The locating bearing of a spindle motor must not shift or creep in its hub. This part holds its outer ring from behind.

Datum: the hub's rear face, measured rearward.

- Bearing: 62 outside, rear face at -2; its shield is 54 across and must not be touched.
- Hub: 92 outside, 62 bore, four M5 threads 12 deep on a 78 circle.
- Shaft: 36 diameter, up to 10,000 rpm.
- Rotor: balancing nubs turn on an 80 circle, from +9 rearward.
- Coil end: nothing may exceed 100 diameter.
- Load: the 8 kg rotor when the motor is handled shaft up; no steady thrust.
- Fitted before the shaft goes in. Greasy, up to 100 °C. 3,000 a year.

The clamping force must reach the bearing, not the hub. The ring's nose is 2.3 long for a bearing 2 deep, so the plate stands 0.3 off the hub and the screws always load the outer ring. The nose is 61.9 outside, to enter the 62 bore, and 55 inside, to clear the shield.

Behind it the plate is 92 across and 6 thick, and ends at +6.3. That leaves 2.7 to the rotor's nubs, which sweep right over the screws. A 5 mm cap head would hit them, so the four holes are countersunk to 11.2 for flush heads.

The 37 bore leaves 0.5 round the shaft.

Every surface except the holes runs round the axis, so it is turned from free-cutting steel tube, drilled and blackened. Four screws are far more than an 8 kg rotor needs; they press the ring evenly.

CAD program (FreeCAD, mm):

```python
"""Bearing retainer.

z = 0 is the plate's face toward the hub, 0.3 behind the hub's rear face; z runs forward, so the nose points to +z and the brief's rearward sizes to -z.
The X_ stations are measured from the motor's mounting face, positive forward.
"""

import math
import FreeCAD as App
import Part
from FreeCAD import Vector

BEARING_D = 62
X_FRONT_BEARING = -32
HUB_D, X_HUB_END, ABUTMENT_D = 92, -34, 55
RETAINER_T, RETAINER_BORE, RETAINER_PCD = 6, 37, 78
RETAINER_HOLE = 5.5
RETAINER_CSK = 11.2
RETAINER_GAP = 0.3  # it stands off the hub, so that its screws clamp the outer ring


def polar(r, degrees):
    return (r * math.cos(math.radians(degrees)), r * math.sin(math.radians(degrees)))


def circle_of(pcd, count, first=0):
    return [polar(pcd / 2, first + 360 * k / count) for k in range(count)]


RETAINER_SCREWS = circle_of(RETAINER_PCD, 4, 45)


def chamfered(contour):
    """A contour with each chamfer written out as its two corners."""
    out = []
    for k, p in enumerate(contour):
        if len(p) != 3:
            out.append(p)
            continue
        for q in (contour[k - 1], contour[(k + 1) % len(contour)]):
            dr, dz = (q[0] - p[0]) / 2, q[1] - p[1]
            f = p[2] / math.hypot(dr, dz)
            out.append((p[0] + 2 * dr * f, p[1] + dz * f))
    return out


def half_section(contour):
    points = [Vector(p[0] / 2, 0, p[1]) for p in chamfered(contour)]
    return Part.Face(Part.makePolygon(points + [points[0]]))


RETAINER_NOSE = X_FRONT_BEARING - X_HUB_END + RETAINER_GAP
RETAINER = [(RETAINER_BORE, -RETAINER_T, 0.5), (HUB_D, -RETAINER_T, 0.5), (HUB_D, 0, 0.5), (BEARING_D - 0.1, 0), (BEARING_D - 0.1, RETAINER_NOSE, 0.5),
            (ABUTMENT_D, RETAINER_NOSE), (ABUTMENT_D, 0), (RETAINER_BORE, 0, 0.5)]

retainer = half_section(RETAINER).revolve(Vector(0, 0, 0), Vector(0, 0, 1), 360)
for x, y in RETAINER_SCREWS:
    rear = Vector(x, y, -RETAINER_T)
    retainer = retainer.cut(Part.makeCylinder(RETAINER_HOLE / 2, RETAINER_T, rear))
    retainer = retainer.cut(Part.makeCone(RETAINER_CSK / 2, 0, RETAINER_CSK / 2, rear))

result = retainer
Part.show(result)
```
